Twelve of these go into each pallet vehicle, 2,400 a year. In a lifting fork, a drawbar moves along a side bar and pulls on steel pins; the block guides the bar and is the pin's bearing.

Measured outward from the side bar's inner face:
- Side bar: 0 to 10 mm, steel, with a milled slot 28.2 mm high whose corners have a 6 mm radius. The slot's ends stop the movement.
- Drawbar: 11 to 19 mm, steel, with a reamed 25 mm seat.
- Pin: 20 mm, hardened and ground, right through; its retaining ring sits from 19.1 mm on.

The pin pulls with up to 13.5 kN where it hardly turns, and 9 kN where it swings with a leg. Up to 1.5 kN presses the block against the slot's upper or lower side while it slides at 20 mm/s. It gets grease at assembly and floor dust afterwards.

It slides on steel and a steel pin turns in it, so it is phosphor bronze, turned from bar with a reamed bore.

The spigot is 8 mm long and 0.05 mm over the 25 mm seat, so it presses into the drawbar and stays. The bore is reamed again afterwards, because pressing closes it. If the drawbar's 8 mm take the whole pull, the swinging pin presses with 9,000 / (20 × 8) = 56 MPa and the still one with 84 MPa.

The head is 11 mm long: it fills the side bar and keeps the drawbar 1 mm off it. It is turned to 32 mm and then milled to 28 mm square. The round corners this leaves clear the slot's 6 mm corners, so a flat meets the slot's end. The flats are 15.5 mm long, and 1,500 / (15.5 × 10) gives about 10 MPa. The play in the slot is 0.2 mm.

The part in CadQuery (millimetres):

```python
"""Slide block."""

import cadquery as cq

BAR_X = 56
TOP_PIN_D = 20
DRAW_X = 67
DRAW_T = 8
SLIDE = 28
SLIDE_D = 32
SLIDE_SEAT = 25

SLIDE_L = DRAW_X - BAR_X


def slide_profile():
    bore, head, seat, end = TOP_PIN_D / 2, SLIDE_D / 2, SLIDE_SEAT / 2 + 0.025, SLIDE_L + DRAW_T
    return [(bore + 0.5, 0), (head - 0.5, 0), (head, 0.5), (head, SLIDE_L), (seat, SLIDE_L), (seat, end - 0.4), (seat - 0.4, end), (bore + 0.4, end), (bore, end - 0.4), (bore, 0.5)]


def make_slide_block():
    """Its square head slides in a side bar's slot; its spigot is pressed into the drawbar, and its bore, in which a pin turns, is then reamed once more."""
    return (
        cq.Workplane("XZ")
        .polyline(slide_profile())
        .close()
        .revolve(360, (0, 0), (0, 1))
        .intersect(cq.Workplane("XY").box(SLIDE, SLIDE, 4 * SLIDE_L))
    )


result = make_slide_block()
```
